At the left end of a screed's head, a wing of 4 mm sheet, 180 high, turns surplus concrete outward. A flat root, 66 long, is bolted to the head's front. From its outer end a blade, 145 long, turns 45° forward and outward. Root and blade have level top edges.

The blade stands out at the machine's side, and hire customers will run it into formwork: allow 1 kN at its tip. Brace it against folding at the bend. Two M8 bolt heads sit on the root, 20 below the top edge, and a socket must still reach them. Concrete slides along the blade, so keep its faces clear. We need 150 a year.

Unbraced, 1 kN at 145 mm bends the 180 by 4 blade to about 300 MPa, which is past S235's yield. I lay a flat gusset on the level top edges and weld it there. It spans the inside of the bend and ties the blade's tip back to the far end of the root. Both faces of the blade stay clear, and so do the bolt heads below.

It is 4 mm S235, like the sheet it is welded to. The outline is a slim triangle, about 174 by 111 overall. Its points are cut off some 8 wide, so there is metal to weld at both ends. It stiffens the upper edge; the lower edge stays free, because a plate there would run in the concrete.

The part in CadQuery (millimetres):

```python
"""Wing gusset."""

from math import radians, sin
import cadquery as cq

WING_ROOT = -1206
WING_BEND = -1272
WING_L = 145
WING_ANGLE = 45
WING_T = 4

reach = (WING_L + 3) * sin(radians(WING_ANGLE))
gusset = (
    cq.Workplane("XY")
    .polyline([
        (WING_ROOT, 0),
        (WING_BEND - 3, 0),
        (WING_BEND - 3 - reach, -reach),
        (WING_BEND + 3 - reach, -reach - 6),
        (WING_ROOT, -8),
    ])
    .close()
    .extrude(WING_T)
)

result = gusset
```
